A hollow shaft in a robot's forearm ends in a front piece that carries a bevel gear. Positions run forward from the front end of the tube that it joins.

- Tube: 30 outside, bored 21.00, 47 deep.
- A seal lip runs on 30 mm at 73 to 77.
- Two 6005 bearings (bore 25) at 80 to 92 and 115 to 127, the rear one against a shoulder.
- Bevel gear with shim, bore 25, at 127 to 148, on a key 6 x 18, 2.5 deep in the shaft.
- A 15 mm shaft turns inside. Its needle bearing (21 outside, 16 long) and seal (21 outside, 3 long) sit at the front. A thrust washer bears on the front end at 203.
- 30 N m peak, 2,750 rpm, in oil.
- 40 a year.

The seal wants a hard, round surface, so the piece starts as ground, hardened solid shaft of 30 mm. That surface is kept from 0 to 80 for the seal, and its end is the bearing shoulder. From there a 25.01 journal, turned and ground, runs to 148 for bearings and gear, with the key seat at 128 to 146. The last 55 mm is 24.8, so bearings and gear slide over it freely.

At the back, a spigot of 21.04 presses 45 mm into the tube. The 0.04 mm of interference gives about 52 MPa, which at a friction of 0.12 carries 190 N m against the 30 needed, so no key or pin weakens the joint. The spigot, 21 over a 17 bore, sees 29 MPa in shear. The key seat is as weak: it leaves 1.5 mm over the bore, which sees about 30 MPa on average and more at the corners.

The 17 mm bore clears the inner shaft by 1 mm all round. It is drilled through the soft core, because hollow shaft of 30 mm usually comes with a bore of some 18 mm, which is too wide. At the front it is reamed to 21, 20.5 deep, for seal and needle bearing.

The part in CadQuery (millimetres):

```python
"""Front piece of the hollow shaft. z runs forward; the front end of the tube, from which the brief counts, lies at z = 568."""

import math
import cadquery as cq

FOREARM_LENGTH = 1000
SEAL_LEAD_IN = 20  # degrees, DIN 3760
PRESS = 0.02  # half the spigot's interference
KEY_WIDE, KEY_DEEP, KEY_HIGH = 6, 2.5, 1.5
BEARING_BORE = 25  # 6005
JOURNAL = BEARING_BORE + 0.01  # k6 shaft for the inner ring
MITRE_FRONT = 24
MITRE_BACK = 45
WRIST_BACK = -354  # from z = FOREARM_LENGTH; the bearing shoulder lies 2 mm in front of it
A5_APEX, A6_APEX = -260, -180  # apexes of two bevel gear pairs, from z = FOREARM_LENGTH
A5_TUBE_D = 30
A5_TUBE_END = 568
NEEDLE_D, NEEDLE_WIDE, THRUST_WIDE = 21, 16, 4
NOSE_END = FOREARM_LENGTH + A6_APEX - MITRE_BACK - THRUST_WIDE
A5_TUBE_BORE, NOSE_SPIGOT, NOSE_SEAL = 17, 45, NOSE_END - NEEDLE_WIDE - 4
NOSE_START = A5_TUBE_END - NOSE_SPIGOT
SHOULDER = FOREARM_LENGTH + WRIST_BACK + 2
JOURNAL_END = FOREARM_LENGTH + A5_APEX - MITRE_FRONT
FRONT_D = 24.8
EDGE = 0.4
LEAD_IN = 0.5

spigot_r = NEEDLE_D / 2 + PRESS
tube_r, journal_r, front_r = A5_TUBE_D / 2, JOURNAL / 2, FRONT_D / 2
needle_r, bore_r = NEEDLE_D / 2, A5_TUBE_BORE / 2
seal_run = (journal_r - front_r) / math.tan(math.radians(SEAL_LEAD_IN))
seat_end = NOSE_SEAL - 0.5

# Corners (radius, z)
outside = [
    (spigot_r - EDGE, NOSE_START),
    (spigot_r, NOSE_START + EDGE),
    (spigot_r, A5_TUBE_END),
    (tube_r - EDGE, A5_TUBE_END),
    (tube_r, A5_TUBE_END + EDGE),
    (tube_r, SHOULDER - EDGE),
    (tube_r - EDGE, SHOULDER),
    (journal_r, SHOULDER),
    (journal_r, JOURNAL_END - seal_run),
    (front_r, JOURNAL_END),
    (front_r, NOSE_END - EDGE),
    (front_r - EDGE, NOSE_END),
]
inside = [
    (needle_r + LEAD_IN, NOSE_END),
    (needle_r, NOSE_END - LEAD_IN),
    (needle_r, seat_end),
    (bore_r, seat_end - 0.6 * (needle_r - bore_r)),  # left by the drill point
    (bore_r, NOSE_START),
]

nose = (
    cq.Workplane("XZ")
    .polyline(outside + inside)
    .close()
    .revolve(360, (0, 0, 0), (0, 1, 0))
)

# A round-ended key on the +x side
key = (
    cq.Workplane("YZ", origin=(BEARING_BORE / 2 - KEY_DEEP, 0, JOURNAL_END - 11))
    .slot2D(18, KEY_WIDE, 90)
    .extrude(KEY_DEEP + KEY_HIGH)
)

result = nose.cut(key)
```
